- Holds the front roller of a robot vacuum and swivels so that the roller follows the robot.
- Datum: the swivel axis at floor level; mm.
- It turns freely in a round recess 47.2 across, whose flat roof is 33 above the floor.
- A 4 mm steel stem stands on the swivel axis, fixed in the fork and turning in the roof. Its 6.4 mm head, 1.4 thick, sits under the fork's top.
- The roller is 25 in diameter and 22 wide, and turns on a 3 x 32 steel pin. Its hub stands out at both ends: it is 27.2 long, and 5.6 across at its tips.
- Owners must get the roller out from below, without tools, to remove hair.
- The robot meets 16 mm door sills at 0.3 m/s. The worst load is its whole weight, 27 N, when set down nose first.
- Wet and dusty floors.
- Make 150,000 a year.

The fork must slide against the roof, flex to release the roller and stay wet without harm. Acetal suits all three, and it is injection moulded.

The roller sits 10 mm behind the swivel axis. More trail would steer better, but the roller already sweeps a radius of 22.5 mm in a recess of 23.6.

A 16 mm sill is higher than the roller's centre, so the roller alone would stop against it. The fork's underside is therefore a dome. It meets the sill about 14 mm ahead of the roller and starts to lift the nose.

The pin snaps up into its seats through a throat 2.8 mm wide, 0.2 mm less than the pin, and comes out again by hand. A plain throat would not let it go. It ends in a closed wall 0.3 mm beyond the pin, which at a width of 2.6 mm would have to stretch by 0.4 mm, or 15%, and acetal yields at about 10%; at 2.8 mm it would still be 7%. So the front jaw of each seat is cut free by a slit 0.7 to 1 mm wide, which runs behind it, across its outer end and between it and the seat's roof, up to 15 mm above the floor.

The jaw is 1 mm thick and bends 0.2 mm over a length of 3 mm, at 1.5 x 1 x 0.2 / 3² = 3.3% strain. It is 1.75 mm wide, so with acetal's modulus of 2,800 MPa that takes 2,800 x 1.75 x 1³ x 0.2 / (4 x 3³) = 9 N. The pin's round side and a friction of 0.2 turn this into a pull of about 5 N at each end, which is easy by hand and ample to hold a roller that weighs 9 g with its pin. The rear jaw stays solid: the roller drags against it, and a slit round it would break out of the dome's side.

An 8 mm boss on top bears on the roof, so only a small area rubs. The stem is pressed into a 3.95 mm hole. The dome is hollow, with a 1.8 mm wall.

The part in CadQuery (millimetres):

```python
"""Caster fork."""

import math
import cadquery as cq

DRAFT = 1
CASTER_TRAIL = 10
FORK_D = 43
CASTER_ROLLER = (25, 22)
FORK_TOP = 30
CASTER_ROOF = 33
STEM_D = 4
STEM_FOOT = FORK_TOP - 2.4
CASTER_AXLE, CASTER_THROAT = 32, 2.8  # the axle snaps out of its seats for cleaning, past a springy jaw at each end


def block(x0, x1, y0, y1, height, draft=DRAFT, r=0):
    """A rectangle extruded up from z = 0; it narrows on its way by the draft, and r rounds its corners."""
    sketch = cq.Sketch().rect(x1 - x0, y1 - y0)
    if r:
        sketch = sketch.vertices().fillet(r)
    return (
        cq.Workplane("XY", origin=((x0 + x1) / 2, (y0 + y1) / 2, 0))
        .placeSketch(sketch)
        .extrude(height, taper=draft)
    )


def fork_dome(w):
    height, r = FORK_TOP + w, FORK_D / 2 - w
    cone = cq.Solid.makeCone(r - height * math.tan(math.radians(DRAFT)), r, height)
    ball = cq.Workplane("XY", origin=(0, 8, 36)).sphere(31.5 - w)
    return cq.Workplane(obj=cone).intersect(ball)


def caster_fork_blank():
    d, width = CASTER_ROLLER
    hollow = (
        fork_dome(1.8)
        .cut(block(-13.9, 13.9, -5.9, 30, 40, r=3))
        .cut(block(-16, 16, CASTER_TRAIL - 7, CASTER_TRAIL + 7, d / 2 + 4.6, r=2))
        .cut(block(-30, 30, CASTER_TRAIL - 4.4, CASTER_TRAIL + 3.4, d / 2 + 4.6))
    )
    stem_boss = cq.Workplane("XY", origin=(0, 0, FORK_TOP)).circle(4).extrude(CASTER_ROOF - 0.05 - FORK_TOP)
    arch = (
        cq.Workplane("XY")
        .moveTo(-width / 2 - 0.8, -1)
        .threePointArc((0, -4), (width / 2 + 0.8, -1))
        .lineTo(width / 2 + 0.8, 30)
        .lineTo(-width / 2 - 0.8, 30)
        .close()
        .extrude(STEM_FOOT, taper=DRAFT)
    )
    stem_hole = cq.Workplane("XY", origin=(0, 0, 20)).circle((STEM_D - 0.05) / 2).extrude(20)
    throat = block(
        -CASTER_AXLE / 2 - 0.3,
        CASTER_AXLE / 2 + 0.3,
        CASTER_TRAIL - CASTER_THROAT / 2 - 0.12,
        CASTER_TRAIL + CASTER_THROAT / 2 + 0.12,
        d / 2,
        0.6,
    )
    # A slit round the front jaw of each seat frees it to bend; between the seats it runs through the roller's room
    tip, end = CASTER_AXLE / 2 - 0.6, CASTER_AXLE / 2 + 0.5
    slit_top = d / 2 + 2.5
    spread = slit_top * math.tan(math.radians(0.6))  # the jaw is thickest at its root, the top of the slit
    jaw = (
        cq.Workplane("XY", origin=(0, CASTER_TRAIL - 1.75, slit_top))
        .rect(2 * (tip + spread), 0.7 + 2 * spread)
        .extrude(-slit_top, taper=0.6)
    )
    slit = block(-end, end, CASTER_TRAIL - 3.3, CASTER_TRAIL - 0.4, slit_top, 0.6).cut(jaw)
    return (
        fork_dome(0)
        .cut(hollow)
        .union(stem_boss)
        .cut(arch)
        .cut(block(-14, 14, CASTER_TRAIL - 5, CASTER_TRAIL + 5, d / 2 + 3, r=2))
        .cut(stem_hole)
        .cut(throat)
        .cut(slit)
    )


def caster_bore():
    x0 = -CASTER_AXLE / 2 - 0.3
    return (
        cq.Workplane("YZ", origin=(x0, CASTER_TRAIL, CASTER_ROLLER[0] / 2))
        .circle(2.95 / 2)
        .extrude(60 - x0)
    )


result = caster_fork_blank().cut(caster_bore())
```
